- A robot's hip fork is folded from 2 mm aluminium, and its 28 mm wide web twists too easily. This part must stiffen it between the yaw drive and the rear cheek.
- Datum: yaw axis on the web's inner face; x runs backward along the web.
- Web holes: eight of 2.2 mm on a 16 mm circle, the first 22.5 degrees off the x axis, for screws into the yaw horn; 8 mm in the centre; 2.7 mm at x 22 and 54, y ±9, open from the outer face.
- The rear cheek's inner face is at x 61.5, with a 2 mm bend radius; the front one is at x -24.1.
- With the leg hanging straight, the parts that roll past the web leave 4.8 mm, which must also hold any screw heads.
- Torque from the rear cheek: 1.7 N m for a spell, 3.4 N m peak.
- Eight a year, used indoors.

Twisting stiffness of a flat strip goes with thickness cubed, so a plate laid on the web helps more than its weight suggests. At 3 mm it has 28 x 27 / 3 = 252 mm4 against the web's 75, and together they are over four times as stiff. With 1.6 mm heads on the M2 screws it stands 4.6 mm high, inside the 4.8 mm allowed.

It is cut flat by laser from 5052-H32 at the web's full 28 mm width. It runs from x -12, past the horn screws, to x 59, which is 0.5 mm short of the rear bend. The horn pattern repeats the web's, so the same eight screws clamp plate and web to the horn.

The four outer holes are drilled and tapped M2.5 in a jig. Threads in the plate save nuts, which would need height that isn't there.

The model, in build123d:

```python
"""Hip stiffener. Lies in the hip fork, and carries the roll and pitch torques along it to the yaw horn"""

import math
from typing import NamedTuple
from build123d import *

class Servo(NamedTuple):
    name: str
    width: float  # over the flanges
    nose: float  # from the axis to the near end
    thick: float
    flange: float  # from the middle to the flanges' faces
    row: float  # from the middle to each row of flange holes
    side_holes: tuple  # along the rows, from the axis toward the nose
    ear: float  # from the middle to each end hole
    tail: float  # from the axis to the end holes
    socket: float  # from the axis to the bus socket in each side wall
    face: float  # from the middle to the faces of horn and idler
    horn: float
    circle: float  # of the eight horn holes
    thread: float
    volts: float  # at which torque and speed are quoted
    torque: float  # holding, N m
    speed: float  # degrees a second

    @property
    def wall(self):
        return self.row - LUG

    @property
    def in_fork(self):
        return self.face + PLAY

    @property
    def in_seat(self):
        return self.flange + PLAY

    def side(self, *which):
        return [(x * self.row, self.side_holes[k]) for k in which for x in (-1, 1)]

    def ends(self):
        return [(x * self.ear, -self.tail) for x in (-1, 1)]


SMALL = Servo("Small", 35.6, 12, 35.5, 15.75, 15, (5.5, -11.5, -28.5), 8.5, 35.8, -24.5, 20.75, 22, 16, 2, 16, 3.7, 476)  # RX-28 case and horn
BEND = 2
PLAY = 0.1
CLEAR = {2: 2.2, 2.5: 2.7, 3: 3.2}
LUG = 3
PILOT = 8  # hole or slot that takes a horn's boss
HORN_ANGLES = [22.5 + 45 * k for k in range(8)]
ROLL_CHEEK = 14
BLOCK_BACK = 25
ROLL_SERVO_Y = BLOCK_BACK + SMALL.flange
ROLL_BACK = ROLL_SERVO_Y + SMALL.face
STIFFENER_T, STIFFENER_FROM, STIFFENER_SCREWS = 3, -12, [(x, y) for x in (22, 54) for y in (-9, 9)]  # the screws stand in the web's four outer holes


def on_circle(servo, angles):
    return [(servo.circle / 2 * math.sin(math.radians(a)), servo.circle / 2 * math.cos(math.radians(a))) for a in angles]


def panel(x0, x1, y0, y1, radius=0):
    with BuildSketch() as sketch:
        with Locations(((x0 + x1) / 2, (y0 + y1) / 2)):
            Rectangle(abs(x1 - x0), abs(y1 - y0))
        if radius:
            fillet(sketch.vertices(), radius)
    return sketch.sketch


def holes(points, diameter):
    with BuildSketch() as sketch:
        with Locations(*points):
            Circle(diameter / 2)
    return sketch.sketch


def horn_holes(servo, angles=HORN_ANGLES):
    with BuildSketch() as sketch:
        Circle(PILOT / 2)
        with Locations(*on_circle(servo, angles)):
            Circle(CLEAR[servo.thread] / 2)
    return sketch.sketch


THROUGH = dict(amount=200, both=True, mode=Mode.SUBTRACT)

with BuildPart() as plate:
    extrude(panel(STIFFENER_FROM, ROLL_BACK - BEND - 0.5, -ROLL_CHEEK, ROLL_CHEEK, 3), amount=STIFFENER_T)
    extrude(horn_holes(SMALL), **THROUGH)
    extrude(holes(STIFFENER_SCREWS, 2.5), **THROUGH)  # M2.5

result = plate.part
```
